- Draws oil from the bottom of a lubricator's bowl up to a check valve. The bowl should empty nearly to its lowest point.
- Datum: the bowl's upright axis, at the level of the valve seat's underside.
- Valve seat: a smooth upright bore, 4.74 mm across and 6 mm deep, open downward, 13.6 mm off the axis.
- Bowl: its lowest inside point is on the axis, 102 mm down. The floor is a half ball of 16.5 mm radius.
- Strainer at the lower end: a 3.2 mm shank, 5 mm long, that goes inside, and below it a head 6 mm across and 5 mm long. The head needs about 2 mm of free space over the floor.
- Load: only the strainer's weight and a few kilopascals of suction.
- Light mineral oil, 0 to 50 °C. Make 20,000 a year.

The tube starts 13.6 mm off the axis but must end near it. A straight one would meet the rounded floor with its outer edge, more than 12 mm above the lowest point, and that oil would stay behind. One bend of 8 degrees brings the lower end to within 1.5 mm of the axis, 94 mm below the seat.

I cut it from drawn aluminium tube, 4.8 mm outside with a 0.8 mm wall. That leaves a 3.2 mm bore, which fits the strainer's shank. Aluminium is light, bends easily and withstands the oil.

The upper leg is 12 mm: 6 mm presses into the 4.74 mm bore, with 0.06 mm of interference, and 6 mm stays straight below it, so the bend does not disturb the grip. The bend's radius is 20 mm, about four tube diameters, which keeps the wall from kinking. The lower leg is 86 mm and leaves about 2 mm between the strainer and the floor.

The part in CadQuery (millimetres):

```python
"""Suction tube. Bent toward the bowl's lowest point.

The origin is the middle of the upper end, 6 mm above the valve seat's underside.
The bowl's axis stands 13.6 mm from it, toward -X.
"""

import math

import cadquery as cq

TUBE_D = 4.8
TUBE_WALL = 0.8
TUBE_LEGS = (12, 86)
TUBE_BEND = 8
TUBE_BEND_R = 20


def bend_point(angle):
    """Point on the bend, the given degrees past its start."""
    a = math.radians(angle)
    return (
        -TUBE_BEND_R * (1 - math.cos(a)),
        -TUBE_LEGS[0] - TUBE_BEND_R * math.sin(a),
    )


path = (
    cq.Workplane("XZ")
    .lineTo(0, -TUBE_LEGS[0])
    .threePointArc(bend_point(TUBE_BEND / 2), bend_point(TUBE_BEND))
    .polarLine(TUBE_LEGS[1], -90 - TUBE_BEND)
)

tube = (
    cq.Workplane("XY")
    .circle(TUBE_D / 2)
    .circle(TUBE_D / 2 - TUBE_WALL)
    .sweep(path)
)

result = tube
```
